Torque for a robot's wrist has to travel the length of its forearm. This part is the long middle stretch of that shaft.

- It runs between two end pieces whose shoulders stand 665 mm apart. Their spigots, 15 mm long, are made to suit it.
- At the rear it passes through a 39 mm bore that turns independently.
- A second shaft, 22 mm across, turns inside it over its whole length.
- Torque: 50 N m continuous, 90 N m peak, both ways, at about 60 rpm.
- Twist at 50 N m: at most 0.5°.
- Closed space, lightly greased.
- Yearly number: 100.

The room is a ring between 22 and 39 mm, and the twist limit says to put the steel as far out as possible. A drawn tube of 35 x 3 mm leaves 2 mm outside and 3.5 mm round the inner shaft, enough for a long welded shaft that isn't perfectly straight.

Its polar moment is 77,900 mm⁴. At 50 N m it twists by 50,000 x 665 / (80,000 x 77,900) = 0.0053 rad, or 0.3°. At the 90 N m peak the shear stress is 20 MPa, so strength would allow a thinner wall but stiffness is worth keeping.

S355 is chosen because both ends are welded to their end pieces. The tube is sawn and then milled to 665 mm, which brings the gears at either end close to their distance. The two welds shrink a little, so the bearing shoulder on the rear end piece is left with stock and ground after welding, to its distance from the front one. The tube has no other features; all seats are on the end pieces.

The part in CadQuery (millimetres):

```python
"""Middle tube."""

import cadquery as cq

FOREARM = 990  # from the elbow's axis to the axis that the wrist bends about, along the forearm
ELBOW_FRONT = -196
WRIST_Z = FOREARM + ELBOW_FRONT
MIDDLE_D = 35
DRIVE_WALL = 3
MIDDLE_START = 49
MIDDLE_WELD = 80


def pipe(d, thickness, length):
    return cq.Workplane("XY").circle(d / 2).circle(d / 2 - thickness).extrude(length)


MIDDLE_LENGTH = WRIST_Z - MIDDLE_START - MIDDLE_WELD

result = pipe(MIDDLE_D, DRIVE_WALL, MIDDLE_LENGTH)
```
